At the end of each rear arm of a drone is an open round bowl. This part closes it and carries the rotor motor. Datum: centre of the motor's mounting face, z up, x outward along the arm.

- Motor: flat face 32 mm across, with a pilot 12 mm across and 1.5 mm long. Three M2.5 x 5 screws from below on a 19 mm circle, at 60°, 180° and 300°; they need 3 mm of thread. Leads come down through a 5 mm grommet at x 10.5.
- Bowl: 33.2 mm outside, 1.5 mm wall, rim 4.5 mm below the datum.
- Two 2 mm thread-forming screws come up through the bowl. They stand square to a plane that climbs outward at 26° and crosses the motor's axis 9.5 mm down. On it they lie at x -3.8, y ±8.3, and their seats end 2.8 mm below it.
- Load: 13 N up, 0.3 N m about the axis.
- Outdoors; 40,000 a year.

Five-millimetre screws that need 3 mm of thread leave 2 mm for the web, so that is its thickness. Round it runs a skirt with a 1.5 mm wall that meets the bowl's rim flush. PA6-GF30 holds the thread-forming screws well and is stiff enough for 13 N on so short a span.

The bowl's screws slant at 26°, so two pillars reach down from the web and end on that slope. Each screw then bears square. The pillars themselves stand upright, so the part leaves a plain two-part mould. Only the slanting 1.6 mm pilot holes are drilled afterwards, in a jig, which saves two angled slides.

Four ribs inside the skirt end in tabs that reach 1.2 mm into the bowl and centre the motor. The middle hole of 12.1 mm takes the motor's pilot.

The model, in CadQuery:

```python
"""Rear collar."""

import cadquery as cq

DRAFT = 1.0
RISE = 26
POD_R = 16.6
POD_BAND = 9.5
REAR_COLLAR = 4.5
POD_SLANT = cq.Plane(cq.Location((0, 0, -POD_BAND), (0, 1, 0), -RISE))
ARM_WALL, COLLAR_WEB = 1.5, 2
POD_SCREWS = [(-3.8, 8.3), (-3.8, -8.3)]
POD_BOSS = -2.8
PILOT = 1.6
MOUNT_CIRCLE = 19
TUBE_D = 12
GROMMET_D = 5
GROMMET_X = 10.5


def collar(height):
    """The band of a pod, which carries the motor."""
    band = (
        cq.Workplane("XZ")
        .polyline([
            (TUBE_D / 2 + 0.05, 0),
            (POD_R - 0.2, 0),
            (POD_R, -height),
            (POD_R - ARM_WALL, -height),
            (POD_R - ARM_WALL - 0.15, -COLLAR_WEB),
            (TUBE_D / 2 + 0.05, -COLLAR_WEB),
        ])
        .close()
        .revolve(360, (0, 0, 0), (0, 1, 0))
        .edges(cq.selectors.RadiusNthSelector(1)).fillet(0.5)  # web to wall
        .faces(">Z").edges(cq.selectors.RadiusNthSelector(-1)).fillet(0.4)  # top outer rim
    )

    # ribs with tabs that centre it in the bowl
    rib = cq.Workplane("XY", origin=(14.4, 0, -1)).rect(2.6, 1.4).extrude(-(height - 1.2), taper=DRAFT)
    tab = cq.Workplane("XY", origin=(14.1, 0, -height + 1)).rect(1.5, 1.1).extrude(-2.2, taper=DRAFT)
    rib = rib.union(tab)
    for turn in (-80, -25, 25, 80):
        band = band.union(rib.rotate((0, 0, 0), (0, 0, 1), turn))

    # screw bosses, ending on the slant
    above_slant = cq.Workplane(POD_SLANT).workplane(offset=POD_BOSS).rect(60, 60).extrude(30 - POD_BOSS)
    boss = cq.Sketch().rect(6.8, 4.3).vertices().fillet(2.1)
    for x, y in POD_SCREWS:
        band = band.union(
            cq.Workplane("XY", origin=(x + 0.7, y, -COLLAR_WEB + 0.2))
            .placeSketch(boss)
            .extrude(-(18 - COLLAR_WEB + 0.2), taper=0.6)
            .intersect(above_slant)
        )

    # motor screws and grommet
    band = (
        band.faces(">Z").workplane(origin=(0, 0, 0))
        .polarArray(MOUNT_CIRCLE / 2, 60, 360, 3)
        .hole(2.7, COLLAR_WEB + 0.1)
        .faces(">Z").workplane(origin=(GROMMET_X, 0, 0))
        .hole(GROMMET_D, COLLAR_WEB + 0.1)
    )

    # pilot holes, up into the bosses
    drill = drill_hole(PILOT, 6).val()
    for x, y in POD_SCREWS:
        place = POD_SLANT.location * cq.Location((x, y, POD_BOSS))
        band = band.cut(cq.Workplane(obj=drill.moved(place)))
    return band


def drill_hole(d, depth):
    """A blind hole up from the origin, with the drill's point at its depth."""
    return (
        cq.Workplane("XZ")
        .polyline([(0, -0.5), (d / 2, -0.5), (d / 2, depth - 0.3 * d), (0, depth)])
        .close()
        .revolve(360, (0, 0, 0), (0, 1, 0))
    )


result = collar(REAR_COLLAR)
```
